- Clamps the outer ring of a crossed roller bearing into the end of a robot's arm casting, and carries a grease seal.
- Datum: the casting's end face, z 0, with +z outward. The face is Ø122 outside, and the bearing seat is Ø100.
- The outer ring's face lies at z −2. The gap between the bearing's rings is at Ø85, and the inner ring turns.
- Twelve M4 threads in the casting on Ø111, the first at 15°.
- Seal: 80 × 95 × 8, running on a Ø80 hub.
- The next link turns close by. Stay within Ø125 and below z 12.
- Tilting load on the bearing: up to 300 N m.
- Grease inside. The cap's face is set on the casting with liquid sealant. 300 a year.

The cap has to press on the outer ring and nothing else. Its spigot is 2.03 mm long where the ring lies 2 mm deep, so it squeezes the ring by 0.03 mm. The spigot's inside is Ø89, clear of the turning ring at Ø85.

The plate is 8 mm thick, the width of the seal, whose Ø95 seat goes right through it. That leaves 4 mm to the next link. The M4 heads are sunk 4 mm and lie flush.

Twelve screws on Ø111 share the 300 N m, and the worst one takes 4 × 300 / (12 × 0.111) = 900 N. Aluminium bears that under an M4 head, so the cap is turned from hollow 6061 bar, drilled and anodised.

CAD program (CadQuery, mm):

```python
"""Elbow cap. Here the casting's end face lies at z -25, and outward is -z."""

import cadquery as cq

SLIP = 0.03
LEAD_IN = 0.5
NIP = 0.03  # caps and hubs are faced to the measured bearing ring, so that they squeeze it by this
CLEARANCE = {3: 3.4, 4: 4.5, 5: 5.5, 6: 6.6, 8: 9, 10: 11, 12: 13}
CAP_HEAD = {3: 5.5, 4: 7, 5: 8.5, 6: 10, 12: 18}  # ISO 4762

CASE_FLOOR = 10
CAP_THICKNESS = 8
SEAL_WIDTH = 8

# Bearing RB7013
bore, outside, width = 70, 100, 13

seal = 95 / 2
sleeve = 122 / 2  # round the bearing, under the outer seal

back = -CASE_FLOOR - width
sleeve_end = back - 2
face = sleeve_end - CAP_THICKNESS
rollers = (bore + outside) / 2
spigot = (outside - SLIP) / 2

cap_section = [
    (seal, face + LEAD_IN),
    (seal + LEAD_IN, face),
    (sleeve - LEAD_IN, face),
    (sleeve, face + LEAD_IN),
    (sleeve, sleeve_end),
    (spigot, sleeve_end),
    (spigot, back + NIP - LEAD_IN),
    (spigot - LEAD_IN, back + NIP),
    (rollers / 2 + 2, back + NIP),
    (rollers / 2 + 2, face + SEAL_WIDTH),
    (seal, face + SEAL_WIDTH),
]

piece = cq.Workplane("XZ").polyline(cap_section).close().revolve(360, (0, 0, 0), (0, 1, 0))

# A face that looks down; x and y are as seen from below.
below = cq.Plane(origin=(0, 0, face), xDir=(1, 0, 0), normal=(0, 0, -1))

# Clearance holes for the cap screws
result = (
    piece.copyWorkplane(cq.Workplane(below))
    .polarArray((outside / 2 + sleeve) / 2, 15, 360, 12)
    .cboreHole(CLEARANCE[4], CAP_HEAD[4] + 1, 4)
)
```
